A 3.8 kg laboratory mixer stands on four of these, 12,000 a year, and must not creep while it shakes sideways with a rotating 5 N; a leaning hand can add 100 N. The foot holds a flat steel plate 8 mm above the bench. An M5 screw with a head 9.5 mm across and 3.7 high passes up through a steel sleeve with an 8 mm shank, 3.5 mm long over all, whose 11 mm flange is 1 mm thick and has its lower face 4.5 mm above the bench.

To stay put, the mixer needs a friction of 5/37 = 0.14 at the bench. A soft, tacky, viscoelastic polyurethane gives that easily and damps the shake too. The foot is 33 mm across at the plate and narrows to a 30 mm face with a rounded edge, so it leaves a mould that parts at its top face.

The screw must not clamp on rubber, so the sleeve takes its load. A 12 mm pocket, 5.2 mm deep, lets the flange in and leaves a 2.8 mm web above it. The tightened sleeve squeezes that web to 2.5 mm and so holds the foot. The 7.7 mm bore grips the 8 mm shank during assembly. The screw head ends 0.8 mm above the bench, so in normal use only rubber touches it; under the leaning hand that is to be tested.

The part in OpenSCAD (millimetres):

```openscad
// Foot.

$fn = 96;

FOOT_H = 8;
FOOT_D = 33;
FOOT_SEAT_Z = 4.5;
FOOT_SLEEVE = [11, 8, 5.3, FOOT_H - FOOT_SEAT_Z];  // flange, shank, bore, length

eps = 0.01;

// Cone, r1 at the bottom and r2 at the top, with its bottom edge rounded
module rounded_cone(r1, r2, h, fillet_r) {
    lean = atan((r2 - r1) / h);
    fillet_x = r1 + fillet_r * (tan(lean) - 1 / cos(lean));
    steps = 16;

    rotate_extrude()
        polygon(concat(
            [[0, 0]],
            [for (i = [0 : steps])
                let (a = -90 + (90 - lean) * i / steps)
                [fillet_x + fillet_r * cos(a), fillet_r + fillet_r * sin(a)]],
            [[r2, h], [0, h]]
        ));
}

module foot() {
    difference() {
        rounded_cone(FOOT_D / 2 - 0.5, FOOT_D / 2, FOOT_H, 1);
        translate([0, 0, -eps])
            cylinder(r = FOOT_SLEEVE[0] / 2 + 0.5, h = FOOT_SEAT_Z + 0.7 + eps);
        translate([0, 0, -eps])
            cylinder(r = FOOT_SLEEVE[1] / 2 - 0.15, h = FOOT_H + 2 * eps);
    }
}

foot();
```
